Between the two upright plates of a drone's landing leg goes one long strip that keeps them from skewing or buckling when the drone lands. The plates are 2.5 mm thick and 35 mm apart, and have slots 5.2 mm long and 1.7 mm wide at 10, 49, 88.5, 121.5, 153, 197, 234.5 and 277 mm from the strip's top end. The skid tube blocks the way at 295 mm. Eight standoffs, 35 mm long and clear of the strip, hold the plates apart, with an M3 screw through the plate at each end. The leg carries 15 N standing, with knocks from the side on landing, in dry weather on grass. Standing still, the drone must also bear 85 kg on its hub, which puts about 430 N on each of its two legs. A year's production takes 600.

The strip works by holding two plates at a fixed distance along their whole length, so it needs many joints and little material. It is routed from 1.5 mm black G10 glass-epoxy, 286 mm long.

Eight pairs of tabs, 5 mm long, spread the connection from head to foot. They reach out 2.5 mm, the full thickness of the plates. Six of the pairs sit at 5 mm bars; the end pairs sit at the strip's closed ends. Between the bars, windows leave 3 mm rails and a 3 mm spine.

Its width is 35.1 mm, 0.1 mm more than the space between the plates. When the leg's screws are tightened, they pinch the strip and take out any rattle. Notches beside the tabs let its edges sit flat, and chamfered tips help all eight tabs on a side to enter at once.

Side knocks on landing and the 430 N standing load are still to be tested.

CAD program (FreeCAD, mm):

```python
"""Leg web."""

import math

import FreeCAD as App
import Part
from FreeCAD import Vector

THIN, THICK = 1.5, 2.5
WINDOW_R = 1.5
TAB = 5
PINCH = 0.1
TAB_R, LEAD_IN = 0.4, 0.5  # a tab's tip is rounded and chamfered to find the slot
RELIEF_R = 0.8  # notches beside a tab let flat bear on flat
CHANNEL = 35  # between the leg's two plates
WEB_WIDTH = CHANNEL + PINCH
RAIL, SPINE, BAR = 3, 3, 5
SEAT_SLANT = 6
LEG_WEB_LENGTH = 286
LEG_WEB_BARS = [49, 88.5, 121.5, 153, 197, 234.5]
LEG_WEB_TABS = [10, *LEG_WEB_BARS, 277]
LEG_WEB_FIRST, LEG_WEB_LAST = 19, 273  # where its windows begin and end


def flipped(points):
    return [(x, -y) for x, y in points]


def windows(*outlines):
    """Windows with round corners, one for each list of corner points."""
    cutters = []
    for corners in outlines:
        points = [Vector(x, y, 0) for x, y in corners]
        prism = Part.Face(Part.makePolygon(points + points[:1])).extrude(Vector(0, 0, THIN))
        upright = [e for e in prism.Edges if e.BoundBox.ZLength > THIN / 2]
        cutters.append(prism.makeFillet(WINDOW_R, upright))
    return cutters


def window_pairs(*outlines):
    """The same, with their mirror images across the x axis."""
    return windows(*outlines, *map(flipped, outlines))


def ladder_window(start, end, rail=RAIL, spine=SPINE, slant=0):
    """The corners of one opening between a web's spine and its rail."""
    inner, outer = spine / 2, WEB_WIDTH / 2 - rail
    return [(start, inner), (end, inner), (end - slant, outer), (start, outer)]


def lead_in(length, sheet):
    """The wedge that chamfers the top of an edge which lies along x and faces +y."""
    points = [Vector(0, 0, sheet - LEAD_IN), Vector(0, 0, sheet), Vector(0, -LEAD_IN, sheet)]
    return Part.Face(Part.makePolygon(points + points[:1])).extrude(Vector(length, 0, 0))


def tabbed_edge(stations, length, width, reach, side):
    """One long edge of a strip along x, with its tabs and the notches beside them."""

    def point(x, y):
        return Vector(x, side * y, 0)

    def line(a, b):
        return Part.LineSegment(point(*a), point(*b)).toShape()

    def arc(a, b, c):
        return Part.Arc(point(*a), point(*b), point(*c)).toShape()

    root, tip = width / 2, width / 2 + reach
    bulge = TAB_R * (1 - math.sqrt(0.5))  # from a tab's square corner to mid-arc, in x and y
    edges = []
    start = (0, root)
    for x in stations:
        left, right = x - length / 2, x + length / 2
        notch, end = (left - 2 * RELIEF_R, root), (right + 2 * RELIEF_R, root)
        edges += [
            line(start, notch),
            arc(notch, (left - RELIEF_R, root - RELIEF_R), (left, root)),
            line((left, root), (left, tip - TAB_R)),
            arc((left, tip - TAB_R), (left + bulge, tip - bulge), (left + TAB_R, tip)),
            line((left + TAB_R, tip), (right - TAB_R, tip)),
            arc((right - TAB_R, tip), (right - bulge, tip - bulge), (right, tip - TAB_R)),
            line((right, tip - TAB_R), (right, root)),
            arc((right, root), (right + RELIEF_R, root - RELIEF_R), end),
        ]
        start = end
    edges.append(line(start, (LEG_WEB_LENGTH, root)))
    return edges


starts = [LEG_WEB_FIRST, *[x + BAR / 2 for x in LEG_WEB_BARS]]
bays = [ladder_window(start, bar - BAR / 2) for start, bar in zip(starts, LEG_WEB_BARS)]

outline = [
    Part.makeLine(Vector(x, -WEB_WIDTH / 2, 0), Vector(x, WEB_WIDTH / 2, 0)) for x in (0, LEG_WEB_LENGTH)
]
for side in (1, -1):
    outline += tabbed_edge(LEG_WEB_TABS, TAB, WEB_WIDTH, THICK, side)
web = Part.Face(Part.Wire(Part.sortEdges(outline)[0])).extrude(Vector(0, 0, THIN))

# only the tabs reach out as far as the wedges, so one wedge serves a whole edge
wedge = lead_in(LEG_WEB_LENGTH, THIN)
opposite = wedge.mirror(Vector(0, 0, 0), Vector(0, 1, 0))
tip = WEB_WIDTH / 2 + THICK
web = web.cut([wedge.translated(Vector(0, tip, 0)), opposite.translated(Vector(0, -tip, 0))])

ladder = window_pairs(*bays, ladder_window(starts[-1], LEG_WEB_LAST, slant=SEAT_SLANT))
web = web.cut(ladder)

result = web
Part.show(result)
```
